Design the moving centre block of a robot wrist, 60 a year. The datum is the wrist's centre; x points to the tool and y along the bend axis. The block swings ±120° in a fork 82 mm wide, whose root is 66 mm behind the centre.

- +y: a reducer, 70 mm across, drives the block. Its output face is at y = 24, with a 14 mm pilot, six M5 threads on a 24 mm circle and three 4 mm dowel holes on a 36 mm circle.
- −y: a ball bearing 35 × 47 × 7, with its outer face at y = −39.
- Tool side: a second reducer seats at x = 46, with eight M4 clearance holes on a 69 mm circle and a snout 24 mm across and 24 mm long.
- Two mitre gears, under 20 mm across, mesh at the centre. They need grease, and a way out for the old.
- Zero: a gauge sets the block to the fork. Its other hole, reamed 6 mm and 5 mm deep, is in the top of the fork's −y cheek, at x = 0, y = −50.

The drive gives up to 74 Nm. The block's weight loads every joint behind it.

The bores and the nose locate bearings and reducers and must be machined in any case, so a casting would save little but the milling of the outside. At sixty a year I mill the block from 6061-T6, which also keeps it light.

It is 78 mm wide and leaves 2 mm on each side in the fork. The rear is round, 45 mm in radius, to swing clear of the root; the front ends in a flat nose at x = 46.

A 72 mm recess takes the first reducer. Behind it an 8 mm wall holds pilot and dowels, and its screws go in from the gear room, a 42 mm bore behind the bearing's seat. The three dowels carry 74 Nm with 1.4 kN each. The 24 mm nose bore opens into the same room.

The M4 threads in the nose are only 6.5 mm deep, because the recess lies close behind them. Grease enters through a nipple at the rear and leaves through a plugged hole in the underside. A reamed 6 mm hole takes the zero gauge.

The model, in CadQuery:

```python
"""Tilt body."""

import math
import cadquery as cq

EDGE_BREAK = 0.5
PRESS = 0.03
PITCH = {3: 0.5, 4: 0.7, 5: 0.8, 6: 1, 8: 1.25, 10: 1.5, 12: 1.75, 16: 2, 20: 2.5}
CLEAR = {3: 3.4, 4: 4.5, 5: 5.5, 6: 6.6, 8: 9, 10: 11, 12: 13.5, 16: 18.5}
SMALL_DOWEL = (4, 12)
GAUGE = (6, 5)  # reamed holes on both sides of a joint take the gauge that sets its zero
GEAR_ROOM_Y = 48
BALL_6807 = (35, 47, 7)
BEND_REDUCER = dict(body=70, length=29, bolts=(5, 6, 24), pilot=14, dowels=(36, 3, 30))
TURN_REDUCER = dict(pcd=69)
REDUCER_FLANGE_T, REDUCER_PILOT_H = 5, 3
TILT_R, TILT_Y, NOSE_X = 45, 39, 46
GREASE_PLUG, GREASE_WAY_D, TILT_OUTLET_Y = (6, 8), 5, -20  # each grease room has a plugged outlet in its underside


def polar(radius, angle, about=(0, 0)):
    return (about[0] + radius * math.cos(math.radians(angle)), about[1] + radius * math.sin(math.radians(angle)))


def blind_hole(d, depth, pilot_d, pilot_depth, tip):
    """Cutter for a blind thread or reamed hole with its drilled hole, from the origin down."""
    return (
        cq.Workplane("XZ")
        .polyline([
            (0, 0),
            (d / 2, 0),
            (d / 2, -depth),
            (pilot_d / 2, -depth),
            (pilot_d / 2, -pilot_depth),
            (0, -pilot_depth - pilot_d / 2 * math.tan(math.radians(tip))),
        ])
        .close()
        .revolve(360, (0, 0), (0, 1))
    )


def tight(outside):
    """The seat that grips a bearing's outer ring."""
    return outside - PRESS * (2 if outside > 100 else 1)


TILT_SEAT_Y = GEAR_ROOM_Y + REDUCER_FLANGE_T - BEND_REDUCER["length"]
TILT_WAY_L = TILT_R - 20
FLOOR_T = 8


def tilt_body_outline():
    """The outline drawn taut round the tilt barrel and the two rounded nose corners."""
    r = 3
    x, z = NOSE_X - r, TILT_Y - 2
    way = math.degrees(math.atan2(z, x) + math.acos((TILT_R - r) / math.hypot(x, z)))
    return (
        cq.Workplane("XZ", origin=(0, TILT_Y, 0))
        .moveTo(NOSE_X, -z)
        .lineTo(NOSE_X, z)
        .threePointArc(polar(r, way / 2, (x, z)), polar(r, way, (x, z)))
        .lineTo(*polar(TILT_R, way))
        .threePointArc((-TILT_R, 0), polar(TILT_R, -way))
        .lineTo(*polar(r, -way, (x, -z)))
        .threePointArc(polar(r, -way / 2, (x, -z)), (NOSE_X, -z))
        .close()
    )


body = tilt_body_outline().extrude(2 * TILT_Y)

# recess and pilot for the reducer
recess_r, pilot_r = BEND_REDUCER["body"] / 2 + 1, BEND_REDUCER["pilot"] / 2
pilot_y = TILT_SEAT_Y - REDUCER_PILOT_H - 1
recess = (
    cq.Workplane("XY")
    .polyline([
        (0, pilot_y),
        (pilot_r, pilot_y),
        (pilot_r, TILT_SEAT_Y - EDGE_BREAK),
        (pilot_r + EDGE_BREAK, TILT_SEAT_Y),
        (recess_r, TILT_SEAT_Y),
        (recess_r, TILT_Y),
        (0, TILT_Y),
    ])
    .close()
    .revolve(360, (0, 0), (0, 1))
)

# bearing seat and grease room
bearing_r, room_r = tight(BALL_6807[1]) / 2, 21
room = (
    cq.Workplane("XY")
    .polyline([
        (0, -TILT_Y),
        (bearing_r + EDGE_BREAK, -TILT_Y),
        (bearing_r, EDGE_BREAK - TILT_Y),
        (bearing_r, BALL_6807[2] - TILT_Y),
        (room_r, BALL_6807[2] - TILT_Y),
        (room_r, TILT_SEAT_Y - FLOOR_T),
        (0, TILT_SEAT_Y - FLOOR_T),
    ])
    .close()
    .revolve(360, (0, 0), (0, 1))
)
body = body.cut(recess).cut(room)

# output bolts and dowels
output = (
    cq.Workplane("XZ", origin=(0, TILT_SEAT_Y, 0))
    .polarArray(BEND_REDUCER["bolts"][2] / 2, 0, 360, BEND_REDUCER["bolts"][1])
    .circle(CLEAR[5] / 2)
    .extrude(FLOOR_T)
)
dowels = (
    cq.Workplane("XZ", origin=(0, TILT_SEAT_Y, 0))
    .polarArray(BEND_REDUCER["dowels"][0] / 2, BEND_REDUCER["dowels"][2], 360, BEND_REDUCER["dowels"][1])
    .circle(SMALL_DOWEL[0] / 2)
    .extrude(FLOOR_T)
)
body = body.cut(output).cut(dowels)

# nose
nose_r, nose_depth = 12, 30
nose = (
    cq.Workplane("XY")
    .polyline([
        (NOSE_X, 0),
        (NOSE_X, nose_r + EDGE_BREAK),
        (NOSE_X - EDGE_BREAK, nose_r),
        (NOSE_X - nose_depth, nose_r),
        (NOSE_X - nose_depth, 0),
    ])
    .close()
    .revolve(360, (0, 0), (1, 0))
)
body = body.cut(nose)

# threads for the turn reducer
thread = blind_hole(4, 6.5, 4 - PITCH[4], 6.5 + 3 * PITCH[4], 20).val()
reducer = (
    cq.Workplane("YZ", origin=(NOSE_X, 0, 0))
    .polarArray(TURN_REDUCER["pcd"] / 2, 22.5, 360, 8)
    .eachpoint(lambda loc: thread.moved(loc), True)
)
body = body.cut(reducer)

# grease nipple, and the outlet under the grease room
# The outlet's plug is taken out while grease is pumped in, to let air and old grease leave.
grease_way = (
    cq.Workplane("XY")
    .circle(GREASE_PLUG[0] / 2)
    .extrude(GREASE_PLUG[1])
    .faces(">Z")
    .workplane()
    .circle(GREASE_WAY_D / 2)
    .extrude(TILT_WAY_L - GREASE_PLUG[1])
)
nipple = grease_way.rotate((0, 0, 0), (0, 1, 0), 90).translate((-TILT_R, 0, 0))
outlet = grease_way.translate((0, TILT_OUTLET_Y, -TILT_R))
body = body.cut(nipple).cut(outlet)

gauge = blind_hole(*GAUGE, GAUGE[0] - 0.2, GAUGE[1] + 0.5, 31).translate((0, -20, TILT_R))
result = body.cut(gauge)
```
